A freely rolling wheel on a floor-washing robot runs through water and disinfectant. Its bearings sit in an open bore, and something must close that bore on the outside.

From the hub's outer face (0, positive outwards):
- Bore 51.98 mm, aluminium, with a 2 mm long lead-in that opens to 53.4 mm.
- A circlip in the bore, outer side at −16 mm.
- Axle end at +5.5 mm, 16 mm across; lock nut 24 mm across flats, up to +4.6 mm. Both stand still while the hub turns.
- Flat hub face round the bore, 70 mm across.

The closure must keep out splashes and hosing, stay on by itself, and come off to reach the nut. It carries no load but occasional brushes along a wall. 400 are needed a year.

Splash sealing calls for an O-ring, since a plain press fit would rely on the finish of the bore. The cap is turned from acetal rod: it does not corrode, slides on walls, and at 400 a year needs no mould.

A 10 mm spigot enters the bore and ends 6 mm short of the circlip. At 52.05 mm it is 0.07 mm over the bore, a light press that holds the cap. Its groove, 48.8 mm in diameter and 2.8 mm wide, takes a 48 × 2 O-ring. The gap left is (51.98 − 48.8)/2 = 1.59 mm, so the ring is squeezed by a fifth. The lead-in lets it enter without being cut.

A 60 mm flange stops on the hub's face; its 9 mm rim gives a grip for drawing the cap off. Behind it the cap is bored to 44 mm, which clears the nut's corners, and to 6.5 mm beyond the face, 1 mm past the standing axle. That leaves an end wall of 2.5 mm.

The model, in CadQuery:

```python
"""Hub cap. z points outwards, and the hub's outer face lies at z = 33."""

import cadquery as cq

cap = (
    cq.Workplane("XY", origin=(0, 0, 23))
    .circle(52.05 / 2).extrude(3)
    .faces(">Z").workplane().circle(48.8 / 2).extrude(2.8)  # with a groove for an O-ring 48 x 2
    .faces(">Z").workplane().circle(52.05 / 2).extrude(4.2)
    .faces(">Z").workplane().circle(60 / 2).extrude(9)
    .faces("<Z or >Z").edges().chamfer(1)
    .faces("<Z").workplane().hole(44, 39.5 - 23)
)

result = cap
```
